- A small drone holds its height by a pressure sensor on its circuit board. This part surrounds the sensor and keeps the rotors' draught and stray light off its sides, while slow pressure changes still get through.
- Datum: the sensor's centre on the board's face. The sensor is 2.5 mm along x, 2.0 along y and about 1 mm high.
- A separate cover, cut to this part's outline, closes it on top and must not touch the sensor.
- Neighbours: a connector wall at y −2.97; a screw head of 2.7 mm centred at (−1, +4.2); the board's edge at x +4, cut off from (4, 1.4) to (0, 7.2).
- No load beyond its own weight and vibration. Dry, indoors.
- 200,000 a year, placed by hand.

Draught has to be slowed but pressure has to pass, which is what open-cell foam does. An adhesive back holds it on the board, and one stroke of a die cuts outline and window together.

The neighbours settle the width. Between connector and screw head there is 2.97 + 2.85 = 5.82 mm, so the collar is 5.6 mm wide. Along x it is 6.1 mm. Its corners have a radius of 1 mm, and the one by the board's cut corner stays about 0.4 mm inside the edge.

The window of 3.1 x 2.6 mm leaves 0.3 mm round the sensor for placing by hand. That makes the foam 1.5 mm wide on every side, as wide as it is thick, so the strip stands up while it is stuck down. At 1.5 mm thick it also holds the cover about 0.5 mm above the sensor.

CAD program (build123d, mm):

```python
"""Foam collar."""

from build123d import *

FOAM_SIZE = (6.1, 5.6)
FOAM_WINDOW = (3.1, 2.6)
FOAM_ROUND = 1
FOAM_THICK = 1.5


def make_foam_lid():
    """On its collar it keeps light and the rotors' draught off the pressure sensor."""
    with BuildPart() as lid:
        with BuildSketch():
            RectangleRounded(*FOAM_SIZE, FOAM_ROUND)
        extrude(amount=FOAM_THICK)
    return lid.part


with BuildPart() as collar:
    add(make_foam_lid())
    with BuildSketch():
        RectangleRounded(*FOAM_WINDOW, FOAM_ROUND / 2)
    extrude(amount=FOAM_THICK, mode=Mode.SUBTRACT)

result = collar.part
```
